Please design the elbow housing of a compact robot arm: it swings on the upper arm and carries the forearm's roll drive. Origin on the swing axis; x rearward, y across, z up.

It turns between cheeks at y ±64. Left, a reducer seats at y −43 (body Ø86, flange Ø107, twelve M4 on 97 mm). Right, a 65 × 7 mm bearing ends at y 62, and cables enter through it.

The roll reducer lies along x at z 30 and seats, facing forward, at x −83 (body Ø74, flange Ø95, twelve M3 on 84 mm). Its 40 mm square motor is 90 mm long; the motor's plate rests at x −40, with the axis at y 7, z −28. Steel stop plates screw to both flanks at y ±58, 66 mm from the axis. At the same radius an 8 mm stop pin in each cheek reaches in to y ±59.

The top needs an M12 lamp and four M4 user threads that dust cannot pass. Behind, stay within 104 mm of the axis. A cover closes the rear on four M3 screws, an M4 screw earths the housing, and a 4 mm pin sets the zero of each joint. Peak torques are 127 N m swing and 50 N m roll. Quantity: 600 yearly.

Two reducers at right angles and a motor between them call for a box with thick rings where the reducers seat and thin walls elsewhere. Sand casting in A356 on one core gives that; the general wall is 5 mm.

The hubs are milled to 124 mm overall, 2 mm clear of each cheek. The rear is milled flat 54 mm behind the axis, but 59 mm in a band 50 mm high behind the hubs, which keeps 5 mm of wall round the swing reducer's recess. Its upper edge is rounded to a 101 mm radius, inside the 104 mm allowed. It is open there, so the motor, belt and cables can be reached.

The motor plate rests on two posts inside. A 12 mm post on a thin wall would freeze last and turn porous round its thread, so each stands on a rib 14 mm wide that feeds it from the roll reducer's ring.

The roof is too thin for a blind M4 thread 9 mm deep. Four 12 mm bosses under it leave about 4 mm of metal below the drilled holes, so none of them opens into the housing.

The part in build123d (millimetres):

```python
"""Elbow. J3 is its swing on the upper arm, J4 the forearm's roll."""

import math
from collections import namedtuple
from functools import cache
from build123d import *

ELBOW_OFFSET = 30
FOREARM = 310
DRAFT = 1.2  # degrees, on castings and mouldings
STOCK = 2.5  # left on cast faces that are machined
PRINT = 22  # how far a core reaches out of its casting
LEAD = 0.5  # lead-in chamfer
PITCH = {3: 0.5, 4: 0.7, 5: 0.8, 6: 1, 8: 1.25, 12: 1}
Holes = namedtuple("Holes", "name face spots kind d depth cored", defaults=(0,))
CENTRE = [(0, 0)]


def ring(pcd, angles, start=0):
    """Spots on a bolt circle: a number of them evenly spaced, or at the angles given."""
    angles = [start + k * 360 / angles for k in range(angles)] if isinstance(angles, int) else angles
    return [(pcd / 2 * math.cos(math.radians(a)), pcd / 2 * math.sin(math.radians(a))) for a in angles]


def pairs(*spots):
    """Each spot, and its mirror image across the face's x axis."""
    return [(u, way * v) for u, v in spots for way in ((1, -1) if v else (1,))]


def level(z, way=1, x=0):
    """A face that looks up or down."""
    return Plane((x, 0, z), (1, 0, 0), (0, 0, way))


def side(y, x=0, z=0, lean=0):
    """A face that looks outward at y; its x axis leans from the piece's."""
    return Plane((x, y, z), (math.cos(math.radians(lean)), 0, math.sin(math.radians(lean))), (0, 1 if y > 0 else -1, 0))


def end(x, way=1, z=0):
    """A face that looks to the rear or the front; its x axis points up."""
    return Plane((x, 0, z), (0, 0, 1), (way, 0, 0))


Reducer = namedtuple("Reducer", "od top seat body length spots screw out out_spots out_screw recess shaft bore head head_pcd head_screw", defaults=(0,) * 4)
J3_UNIT = Reducer(107, 10, 20, 86, 46, ring(97, 12), 4, 73, ring(48, 8), 5, 32, 11)
J4_UNIT = Reducer(95, 11, 19, 74, 44.5, ring(84, 12), 3, 62, ring(46, 8), 4, 0, 26, 21, 34, 27.5, 3)
DOWEL = 4
Belt = namedtuple("Belt", "pitch width teeth driven driver")
J4_BELT = Belt(3, 6, 74, 42, 28)


def pitch_radii(belt):
    return [n * belt.pitch / math.tau for n in (belt.driven, belt.driver)]


def centres(belt):
    """The distance between the pulleys at which the belt is taut."""
    r1, r2 = pitch_radii(belt)
    b = belt.pitch * belt.teeth - math.pi * (r1 + r2)
    return (b + math.sqrt(b * b - 8 * (r1 - r2) ** 2)) / 4


Bearing = namedtuple("Bearing", "bore od width")
B6810 = Bearing(50, 65, 7)
NIP = 0.01  # a seat is this much under its outer ring (M6)
HUB = 62
CHEEK_OUT = 80
UNIT_PROUD = 1  # a reducer's output face stands this far out of its link
J3_ZERO = [(0, -48)]
J4_ZERO = [(-43, 32)]
ARC_R = 66  # from the swing axis to the stop plates, which are arcs, and to the stop pins in the cheeks
ELBOW_FRONT, ELBOW_REAR, ELBOW_TOP, ELBOW_CHIN, ELBOW_LOW, ELBOW_HALF, ELBOW_WALL = -97, 54, 88, -33, -63, 57, 5
ELBOW_BEVEL, ELBOW_R, ELBOW_DRUM, ELBOW_HUB_R = (20, 27), 75, 60, 58
LAND_X, LAND_HALF = 59, 25  # behind the hubs the rear face steps back round the J3 reducer
CROWN = [(101, 30, 40), (76, 60, 6)]  # the back of the elbow, turned about J3: radius, half width, blend
TOP_PAD_X = (-46, 32)
TOP_PAD_HALF = 22
TOP_PAD_Z = 90
LAMP_X = 18
TOP_PAD_SPOTS, TOP_BOSS, TOP_BOSS_DEEP = pairs((-38, 14), (-6, 14)), 12, 15  # the user's threads end blind in bosses under the roof
ARC_TRACK = 20
ARC_ANGLES = (125, 138, 198)
ARC_Y = 58
ELBOW_COVER_SPOTS = pairs((62, 40), (-40, 50))
FOREARM_REAR = 211
J4_FACE = FOREARM_REAR - 3 - FOREARM
J4_SEAT, J3_SEAT = J4_FACE + J4_UNIT.seat, HUB + UNIT_PROUD - J3_UNIT.seat
J4_LEDGE, J4_LEAN, J4_PLATE_SPOTS = -40, 7, pairs((-9, 27))  # the J4 motor hangs aside of the J3 reducer
J4_POSTS = Plane(end(J4_LEDGE, z=ELBOW_OFFSET).location * Rot(0, 0, J4_LEAN) * Pos(-centres(J4_BELT), 0))
FEED_RIB_WIDE, FEED_RIB_RISE, FEED_RIB_LONG = 14, 14, 22  # through these ribs the J4 reducer's ring feeds the motor posts as they freeze
ELBOW_BOND = (10, -45)
POST_HOLES = Holes("motor plate screws", J4_POSTS, J4_PLATE_SPOTS, "tap", 4, 9)
ELBOW_HOLES = [
    Holes("J3 reducer recess", side(-HUB), CENTRE, "mill", J3_UNIT.od + 1, HUB - J3_SEAT, J3_UNIT.body - 7),
    Holes("J3 reducer seat", side(-J3_SEAT), CENTRE, "bore", J3_UNIT.body, 11, J3_UNIT.body - 7),
    Holes("J3 reducer screws", side(-J3_SEAT), J3_UNIT.spots, "tap", 4, 13),
    Holes("bearing seat", side(HUB), CENTRE, "bore", B6810.od - NIP, B6810.width, B6810.od - 11),
    Holes("bearing shoulder", side(HUB - B6810.width), CENTRE, "mill", B6810.od - 4, 6, B6810.od - 11),
    Holes("J4 reducer recess", end(ELBOW_FRONT, -1, ELBOW_OFFSET), CENTRE, "mill", J4_UNIT.od + 2, J4_SEAT - ELBOW_FRONT, J4_UNIT.body - 6),
    Holes("J4 reducer seat", end(J4_SEAT, -1, ELBOW_OFFSET), CENTRE, "bore", J4_UNIT.body, 10, J4_UNIT.body - 6),
    Holes("J4 reducer screws", end(J4_SEAT, -1, ELBOW_OFFSET), J4_UNIT.spots, "tap", 3, 10),
    Holes("motor posts", J4_POSTS.offset(3), J4_PLATE_SPOTS, "spot", 13, 3),
    Holes("cover screws", end(ELBOW_REAR), ELBOW_COVER_SPOTS, "tap", 3, 9),
    Holes("left arc screws", side(-ARC_Y), ring(2 * ARC_R, ARC_ANGLES), "tap", 4, 9),
    Holes("right arc screws", side(ARC_Y), ring(2 * ARC_R, [-a for a in ARC_ANGLES]), "tap", 4, 9),
    Holes("earth screw", end(LAND_X), [ELBOW_BOND], "tap", 4, 10),
    Holes("J3 zero pin", side(HUB), J3_ZERO, "ream", DOWEL, 6),
    Holes("J4 zero pin", end(ELBOW_FRONT, -1, ELBOW_OFFSET), [(u, -v) for u, v in J4_ZERO], "ream", DOWEL, 6),
    Holes("lamp thread", level(TOP_PAD_Z, x=LAMP_X), CENTRE, "tap", 12, 10),
    Holes("user threads", level(TOP_PAD_Z), TOP_PAD_SPOTS, "tap", 4, 9),
]


def rounded(*corners):
    """The rounds (x, y, radius) that blend the corners (x, y, radius) of an anticlockwise polygon; a hollow one has a negative radius."""
    rounds = []
    for before, (x, y, r), after in zip(corners[-1:] + corners[:-1], corners, corners[1:] + corners[:1]):
        a, b = (Vector(p[0] - x, p[1] - y).normalized() for p in (before, after))
        turn = b.cross(a).Z
        centre = Vector(x, y) + (a + b) * (r / abs(turn))
        rounds.append((centre.X, centre.Y, math.copysign(r, turn)))
    return rounds


def oblong(x0, x1, y0, y1, r):
    return rounded((x0, y0, r), (x1, y0, r), (x1, y1, r), (x0, y1, r))


def contour(rounds, inset=0):
    """For each round: where the outline meets it, its middle, where it leaves it, and its radius."""
    rounds = [(x, y, r - inset) for x, y, r in rounds]
    normals = [math.atan2(b[1] - a[1], b[0] - a[0]) - math.acos((a[2] - b[2]) / math.dist(a[:2], b[:2])) for a, b in zip(rounds, rounds[1:] + rounds[:1])]
    arcs = []
    for (x, y, r), first, last in zip(rounds, normals[-1:] + normals[:-1], normals):
        turn = (last - first) % math.tau - (math.tau if r < 0 else 0)
        arcs.append((*((x + r * math.cos(first + turn * f), y + r * math.sin(first + turn * f)) for f in (0, 0.5, 1)), r))
    return arcs


def outline(rounds, inset=0):
    """A sketch of rounds joined by their tangents."""
    with BuildSketch() as sketch:
        if len(rounds) == 1:
            with Locations(rounds[0][:2]):
                Circle(rounds[0][2] - inset)
        else:
            arcs = contour(rounds, inset)
            with BuildLine():
                for arc, following in zip(arcs, arcs[1:] + arcs[:1]):
                    ThreePointArc(*arc[:3])
                    Line(arc[2], following[0])
            make_face()
    return sketch.sketch


def prism(face, rounds, height, edge=0, inset=0, draft=DRAFT):
    """An outline raised from a face with draft, its far edge rounded."""
    with BuildPart() as part:
        extrude(outline(rounds, inset), amount=height, dir=(0, 0, 1), taper=draft)
        if edge:
            fillet(part.faces().sort_by(Axis.Z)[-1].edges(), edge)
    return part.part.moved(face.location)


def slab(rounds, left, right=None, edge=0, inset=0, on=Plane.XZ):
    """A side outline drawn out to both sides of the parting plane y = 0."""
    parting = Plane((on.origin.X, 0, on.origin.Z), on.x_dir, (0, -1, 0))
    with BuildPart() as part:
        add(prism(parting, rounds, right or left, edge, inset).mirror(Plane.XZ))
        add(prism(parting, rounds, left, edge, inset))
    return part.part


def rod(face, d, start, stop, edge=0):
    """A round bar along a face's normal."""
    with BuildPart() as part:
        with BuildSketch(face.offset(start)):
            Circle(d / 2)
        extrude(amount=stop - start)
        if edge:
            fillet(part.edges().filter_by(GeomType.CIRCLE), edge)
    return part.part


def turned(profile):
    """A profile of (radius, height) turned about z."""
    with BuildPart() as part:
        with BuildSketch(Plane.XZ):
            Polygon(*profile, align=None)
        revolve(axis=Axis.Z)
    return part.part


def hole_profile(holes):
    """Half the section of one hole: a thread has its tap drill below it, a seat its lead-in."""
    r, low = holes.d / 2, -holes.depth
    if holes.kind == "tap":
        core, deeper = r - PITCH[holes.d] / 2, low - 2.5 * PITCH[holes.d]
        return [(0, deeper), (core, deeper), (core, low), (r, low), (r, 0), (0, 0)]
    if holes.kind == "ream":
        return [(0, low - 1), (r - 0.1, low - 1), (r - 0.1, low), (r, low), (r, 0), (0, 0)]
    return [(0, low), (r, low), *([(r, -LEAD), (r + LEAD, 0)] if holes.kind == "bore" else [(r, 0)]), (0, 0)]


def cutters(holes):
    """The metal that one row of a hole table takes away."""
    cutter = turned(hole_profile(holes))
    return [cutter.moved(holes.face.location * Pos(*spot)) for spot in holes.spots]


def above(face, x0, x1, y0, y1, high=STOCK + 3):
    """The stock that is milled off a face."""
    with BuildPart() as part:
        with BuildSketch(face):
            Polygon((x0, y0), (x1, y0), (x1, y1), (x0, y1), align=None)
        extrude(amount=high)
    return part.part


def opening(face, d, deep):
    """The core of a bore that is machined to d: from deep below the face out to its print."""
    return prism(face.offset(-deep), [(0, 0, d / 2 - STOCK)], deep + PRINT)


def elbow_section():
    """The elbow seen from behind, as (height, across): bevelled above, with draft from the parting."""
    (dy, dz), lean = ELBOW_BEVEL, 1
    return rounded((ELBOW_LOW + lean, -ELBOW_HALF, 14), (ELBOW_TOP - dz, -ELBOW_HALF, 12), (ELBOW_TOP - lean, dy - ELBOW_HALF, 12), (ELBOW_TOP, 0, 60),
                   (ELBOW_TOP - lean, ELBOW_HALF - dy, 12), (ELBOW_TOP - dz, ELBOW_HALF, 12), (ELBOW_LOW + lean, ELBOW_HALF, 14), (ELBOW_LOW - 0.3, 0, 60))


def elbow_crown(inset=0):
    """All that lies within the elbow's rounded back."""
    (r1, y1, b1), (r2, y2, b2) = CROWN
    with BuildSketch() as half:
        add(outline(rounded((-20, -y2 - 9, 6), (r2 - 7.5, -y2 - 9, b2), (r1, -y1, b1), (r1, y1, b1), (r2 - 7.5, y2 + 9, b2), (-20, y2 + 9, 6)), inset))
        split(bisect_by=Plane.YZ)
    with BuildPart() as part:
        revolve(half.sketch.rotate(Axis.Y, -90), axis=Axis.Y, revolution_arc=180)
        Box(150, 200, 300, align=(Align.MAX, Align.CENTER, Align.CENTER))
    return part.part


def elbow_trunk(front, rear, inset=0):
    with BuildPart() as part:
        add(prism(end(front), elbow_section(), rear - front, inset=inset, draft=0))
        add(elbow_crown(inset), mode=Mode.INTERSECT)
        chin, (dy, dz) = ELBOW_CHIN + inset, ELBOW_BEVEL
        with BuildSketch(end(-30)):  # bevelled chin under the J4 reducer
            edge = [(chin + 1, ELBOW_HALF - dy - inset / 2), (chin + 1 + 2 * dz, ELBOW_HALF + dy - inset / 2), (-100, ELBOW_HALF + dy)]
            Polygon((chin, 0), *edge, *((u, -v) for u, v in edge[::-1]), align=None)
        extrude(amount=-100, mode=Mode.SUBTRACT)
        with BuildPart():  # drum round J3; the upper bevels run through it
            add(slab([(0, 0, ELBOW_R + 0.5 - inset)], ELBOW_HALF - inset - 1 if inset else ELBOW_DRUM, edge=3 if inset else 1.5))
            for y in (-1, 1):
                split(bisect_by=Plane((0, y * ELBOW_HALF, ELBOW_TOP - dz), z_dir=(0, y * (dz - 1), dy)).offset(-inset - 0.5), keep=Keep.BOTTOM)
        split(bisect_by=end(rear), keep=Keep.BOTTOM)
    return part.part


@cache
def elbow_shape():
    with BuildPart() as part:
        add(elbow_trunk(ELBOW_FRONT - 10, ELBOW_REAR + 10))
        add(slab(oblong(*TOP_PAD_X, ELBOW_TOP - 8, TOP_PAD_Z + 2, 3), TOP_PAD_HALF, edge=2))
        add(slab(oblong(ELBOW_FRONT - STOCK - 1, ELBOW_REAR + STOCK + 1, -120, 120, 5), 80), mode=Mode.INTERSECT)
        add(slab([(0, 0, ELBOW_HUB_R + 1)], HUB + STOCK))
        add(slab(oblong(ELBOW_REAR - 6, LAND_X + STOCK + 1, -LAND_HALF - STOCK - 1, LAND_HALF + STOCK + 1, 3), ELBOW_DRUM))
    return part.part


@cache
def elbow_room():
    """The hollow of the elbow with its windows."""
    nose = end(0, -1, ELBOW_OFFSET)
    with BuildPart() as part:
        add(elbow_trunk(J4_SEAT + 9, ELBOW_REAR - 8, ELBOW_WALL))
        add(rod(side(10 - J3_SEAT), J3_UNIT.od + 11, 0, 40, edge=3), mode=Mode.SUBTRACT)  # seat of the J3 reducer
        for u, v in J4_PLATE_SPOTS:  # posts for the motor plate, each on a rib from the front wall
            root = Plane(J4_POSTS.location * Pos(u, v, -35))
            add(rod(root, 12, 0, 37), mode=Mode.SUBTRACT)
            add(prism(root, [(rise, 0, FEED_RIB_WIDE / 2) for rise in (0, FEED_RIB_RISE)], FEED_RIB_LONG, edge=3), mode=Mode.SUBTRACT)
        add([prism(level(TOP_PAD_Z, -1), [(*spot, TOP_BOSS / 2)], TOP_BOSS_DEEP, edge=3) for spot in TOP_PAD_SPOTS], mode=Mode.SUBTRACT)
        add(opening(side(-J3_SEAT), J3_UNIT.body, 15))
        add(opening(side(-HUB), J3_UNIT.od + 1, HUB - J3_SEAT - STOCK))
        add(opening(side(HUB), B6810.od - 4, 15))
        add(rod(nose, J4_UNIT.body - 2 * STOCK, 70, -ELBOW_FRONT))
        add(rod(nose, J4_UNIT.od + 2 - 2 * STOCK, STOCK - J4_SEAT, PRINT - ELBOW_FRONT, edge=2))
        add(prism(end(ELBOW_REAR - 12), rounded((-53, -44, 12), (-8, -44, 6), (0, -36, 6), (56, -36, 8), (70, -22, 8), (71, 0, 60), (70, 22, 8), (59, 32, 8), (-53, 32, 10), (-54, 0, 60)), 12 + PRINT, draft=0))
    return part.part


with BuildPart() as part:
    add(elbow_shape())
    add(elbow_room(), mode=Mode.SUBTRACT)
    for face in (end(ELBOW_FRONT, -1), end(LAND_X), side(-HUB), side(HUB), level(TOP_PAD_Z)):
        split(bisect_by=face, keep=Keep.BOTTOM)
    add([above(end(ELBOW_REAR), *span, -CHEEK_OUT, CHEEK_OUT, high=10) for span in ((LAND_HALF, 120), (-120, -LAND_HALF))], mode=Mode.SUBTRACT)
    add(cutters(POST_HOLES), mode=Mode.SUBTRACT)
    with BuildSketch(side(-ARC_Y), side(ARC_Y)):  # seats of the arc plates, and tracks of the stop pins
        Circle(ELBOW_HUB_R + ARC_TRACK)
        Circle(ELBOW_HUB_R, mode=Mode.SUBTRACT)
    extrude(amount=5, mode=Mode.SUBTRACT)
    for holes in ELBOW_HOLES:
        add(cutters(holes), mode=Mode.SUBTRACT)

result = part.part
```
